In a twelve-tooth servo motor stator each tooth is wound by itself. This part separates one side of a coil from the steel, and from the neighbouring coil, which may belong to another phase.

- Datum: motor axis, middle of the stack, tooth centreline
- Steel stack 40 long; tooth 4.4 wide, from radius 18.45 to the flat yoke at 24.8; the slot's middle lies 15° from the tooth's centreline
- The coil builds up to 2.2 thick near the bore and 2.75 near the yoke
- The slot is open while the tooth is wound and has to be closed afterwards
- Up to 200 V between phases; 1500 V test to the steel
- The end insulators stand 2 beyond the stack
- Epoxy is cast round everything later
- Two a tooth: 2.4 million a year

Every tenth of a millimetre here is taken from the copper, so the insulation is polyester film, 0.125 thick, cut flat on a steel-rule die and folded hot.

The film runs along the tooth's shoe, up its flank and along the yoke. A long flap stands open during winding, then is folded back over the coil along the middle of the slot. The neighbour has the same flap, so two films lie between two phases. Each flap stays 0.05 short of the slot's middle, so two wound teeth slide together without rubbing.

It is 43 long, 1.5 past the steel at each end. A spark would have to travel round that edge, and the overhang still fits beside the 2 mm end insulators. The folds have an inside radius of 0.25, which keeps the film close in the corners without a sharp crease.

CAD program (CadQuery, mm):

```python
"""Slot liner. Film round one side of a coil. Its long flap stands open for winding, and is then folded hot over the coil, to part it from the next phase.
Origin on the motor's axis, in the middle of the stack."""

from math import cos, radians, sin, tan
import cadquery as cq

TEETH = 12
STACK = 40
TOOTH_W = 4.4
TOOTH_ROOT = 18.45
YOKE_FLAT = 24.8
LINER_T, LINER_R, LINER_OVER, LINER_LIP, LINER_PLAY = 0.125, 0.25, 1.5, 2.5, 0.05


def slope(angle, depth):
    return depth * tan(radians(angle))


def liner_line(out):
    """A line of the film, this far out from its middle: along the shoe, the tooth and the yoke, and back along the middle of the slot."""
    half, t = 180 / TEETH, LINER_T / 2
    inner, outer, side = TOOTH_ROOT + t, YOKE_FLAT - LINER_PLAY - t, TOOTH_W / 2 + t
    apart = (LINER_PLAY + t - out) / cos(radians(half))
    back = [(x, slope(half, x) - apart) for x in (outer + out, inner - out * sin(radians(half)))]
    return [(inner - out, TOOTH_W / 2 + LINER_LIP), (inner - out, side - out), (outer + out, side - out), *back]


outside = [cq.Vector(x, y, 0) for x, y in liner_line(LINER_T / 2)]
inside = [cq.Vector(x, y, 0) for x, y in liner_line(-LINER_T / 2)]

outline = cq.Wire.assembleEdges(
    [
        *cq.Wire.makePolygon(outside).fillet(LINER_R + LINER_T).Edges(),
        cq.Edge.makeLine(outside[-1], inside[-1]),
        *cq.Wire.makePolygon(inside).fillet(LINER_R).Edges(),
        cq.Edge.makeLine(inside[0], outside[0]),
    ]
)

result = cq.Workplane("XY").add(outline).toPending().extrude(STACK / 2 + LINER_OVER, both=True)
```
